This socket brings a servo motor's 5 V encoder signals out through its housing. From the centre of its seat, with z outward, it stands on a gasket on a 19x15.6 mm pad, held by M2 screws at (-6.3, 4.7) and (6.3, -4.7), whose lock washers are 4.3 mm wide, and it centres in a gasket bush of 7.5x4.3 mm at (0, 1). The plug is held by M2 screws at (6.3, 4.7) and (-6.3, -4.7) and has a T-shaped nose, made to enter a mouth that at its rim is 14.8 mm wide from y -1.5 to 1.55 and 6.3 mm wide up to y 4.4; it meets seven flat contacts, four at y 0.6 and three at y 2.4, 1.8 mm apart, and a shield contact 15.6 mm wide at y -0.5. It may rise 10 mm beyond the motor's side, which lies 1.35 mm below the seat; it sees 100 °C, and is needed 100,000 times a year.

Eight contacts and two threads have to keep their places to each other, so glass-filled PBT is moulded round them all in one shot.

A flange 17.9 x 14.5 mm and 1.25 mm thick presses the gasket. The tower above it leaves two opposite corners free, 2.25 mm from each screw's centre at the foot, so washers and heads sit low on the flange. In the other two corners it holds brass inserts 5.8 mm long for the plug's screws. These are blind, so no water passes down the thread.

The T-shaped mouth keys the plug and keeps at least 1.6 mm of resin between mouth and inserts. It is 5.35 mm deep in a total height of 7.15 mm, which leaves a 1.8 mm floor. Below the seat a 1.4 mm spigot enters the bush and gives the signal contacts more depth of resin.

The model, in CadQuery:

```python
"""Encoder socket."""

import cadquery as cq

SQUARE = 60
DRAFT = 1
PIN_DRAFT = 3
MOULD_FILLET = 0.3
M2_CLEAR = 2.2
PAD_Y = -30.55
PORT_W, PORT_H, PORT_R, PORT_V = 9.2, 6, 2.7, 1  # the way for the encoder leads
STOP_HIGH = 0.8
MOULD_DRAFT = 0.6
BUSH_WALL = 0.85
SOCKET_Y = PAD_Y - STOP_HIGH
SOCKET_OUT = 8.5  # above the side
SOCKET_W, SOCKET_H, SOCKET_R, SOCKET_FLANGE_T, SOCKET_HIGH = 17.9, 14.5, 2.4, 1.25, SQUARE / 2 + SOCKET_OUT + SOCKET_Y
SOCKET_FLOOR, SOCKET_BOSS, SIGNAL_TAIL = 1.8, 1.4, 3.6
FIXING_U, FIXING_V = 6.3, 4.7
SOCKET_SCREWS = [(-FIXING_U, FIXING_V), (FIXING_U, -FIXING_V)]
INSERTS = [(FIXING_U, FIXING_V), (-FIXING_U, -FIXING_V)]
INSERT_D = 3
INSERT_THREAD, INSERT_LEN, INSERT_WAIST = 4, 5.8, 2  # blind, knurled and waisted
TOWER = [(-8.7, -7.1, 1.4), (-3.9, -7.1, 1.4), (-3.9, -2.45, 0.4), (8.7, -2.45, 0.6), (8.7, 7.1, 2), (4.6, 7.1, 1.2), (3.6, 5.9, 0.8), (-4.05, 5.9, 0.5), (-4.05, 2.45, 2.2), (-8.7, 2.45, 0.6)]
MOUTH = [(-7.4, -1.5, 0.4), (7.4, -1.5, 0.4), (7.4, 1.55, 0.4), (3.15, 1.55, 0.4), (3.15, 4.4, 0.4), (-3.15, 4.4, 0.4), (-3.15, 1.55, 0.4), (-7.4, 1.55, 0.4)]  # a T, which keys the plug
SIGNAL_PITCH, SIGNAL_ROWS = 1.8, (0.6, 2.4)
SIGNAL_PINS = [((k - 1.5) * SIGNAL_PITCH, SIGNAL_ROWS[0]) for k in range(4)] + [((k - 1) * SIGNAL_PITCH, SIGNAL_ROWS[1]) for k in range(3)]
SIGNAL_BLADE_W, SIGNAL_BLADE_T, SIGNAL_TIP = 0.6, 0.4, 5.9
SHIELD_V, SHIELD_SPAN, SHIELD_PRONG_W, SHIELD_TIP = -0.5, 15.6, 1.1, 6.5


def outline(corners):
    """A closed sketch through corners (x, y, radius)."""
    flat = [c[:2] for c in corners]
    shape = cq.Sketch().polygon(flat + flat[:1])
    for x, y, radius in corners:
        shape = shape.reset().vertices(cq.selectors.NearestToPointSelector((x, y, 0))).fillet(radius)
    return shape.reset()


def rounded(width, height, radius):
    return cq.Sketch().rect(width, height).vertices().fillet(radius).reset()


def flat_contact(flank):
    """A flat contact along z, symmetrical about it, from the corners (x, z) of one flank."""
    return (
        cq.Workplane("XZ")
        .polyline([*flank, *[(-x, z) for x, z in reversed(flank)]])
        .close()
        .extrude(SIGNAL_BLADE_T / 2, both=True)
    )


def make_signal_contact():
    """A blade with a pointed tip and two lugs that anchor it in the resin."""
    half, lug = SIGNAL_BLADE_W / 2, SIGNAL_BLADE_W / 2 + 0.25
    return flat_contact([(half, -SIGNAL_TAIL), (half, -0.3), (lug, -0.3), (lug, 0.7), (half, 0.7), (half, SIGNAL_TIP - SIGNAL_BLADE_W), (half / 2, SIGNAL_TIP)])


def make_shield_contact():
    """Two prongs meet the plug's shell at the ends of the mouth; one tail takes the earth lead."""
    outer, inner, tail = SHIELD_SPAN / 2, SHIELD_SPAN / 2 - SHIELD_PRONG_W, SIGNAL_BLADE_W / 2
    return flat_contact([(tail, -SIGNAL_TAIL), (tail, 0.5), (outer, 0.5), (outer, SHIELD_TIP), (inner + 0.5, SHIELD_TIP), (inner, SHIELD_TIP - 0.8), (inner, 1.3)])


def encoder_socket_body():
    flange = cq.Workplane("XY").placeSketch(rounded(SOCKET_W, SOCKET_H, SOCKET_R)).extrude(SOCKET_FLANGE_T, taper=DRAFT)
    tower = cq.Workplane("XY").placeSketch(outline(TOWER)).extrude(SOCKET_HIGH, taper=MOULD_DRAFT)
    inset = BUSH_WALL + 0.1
    boss = (  # locates it in the gasket's bush
        cq.Workplane("XY", origin=(0, PORT_V, 0))
        .placeSketch(rounded(PORT_W - 2 * inset, PORT_H - 2 * inset, PORT_R - inset))
        .extrude(-SOCKET_BOSS, taper=PIN_DRAFT)
    )
    top = cq.Workplane("XY", origin=(0, 0, SOCKET_HIGH))
    mouth = top.placeSketch(outline(MOUTH)).extrude(SOCKET_FLOOR - SOCKET_HIGH, taper=MOULD_DRAFT)
    floor = cq.selectors.BoxSelector((-SOCKET_W, -SOCKET_H, SOCKET_FLOOR - 0.01), (SOCKET_W, SOCKET_H, SOCKET_FLOOR + 0.01))
    return (
        flange.union(tower)
        .union(boss)
        .cut(mouth)
        .edges(floor)
        .fillet(MOULD_FILLET)
        .copyWorkplane(cq.Workplane("XY", origin=(0, 0, SOCKET_HIGH)))
        .pushPoints(SOCKET_SCREWS)
        .hole(M2_CLEAR)
    )


def make_insert():
    outer, waist, neck, foot = INSERT_D / 2, INSERT_WAIST / 2, -INSERT_THREAD - 0.4, 0.6 - INSERT_LEN
    return (
        cq.Workplane("XZ")
        .polyline([(0, 0), (outer, 0), (outer, neck), (waist, neck), (waist, foot), (outer, foot), (outer, -INSERT_LEN), (0, -INSERT_LEN)])
        .close()
        .revolve(360, (0, 0, 0), (0, 1, 0))
    )


socket = encoder_socket_body()
for u, v in SIGNAL_PINS:
    socket = socket.cut(make_signal_contact().translate((u, v, 0)))
socket = socket.cut(make_shield_contact().translate((0, SHIELD_V, 0)))
for u, v in INSERTS:
    socket = socket.cut(make_insert().translate((u, v, SOCKET_HIGH)))

result = socket
```
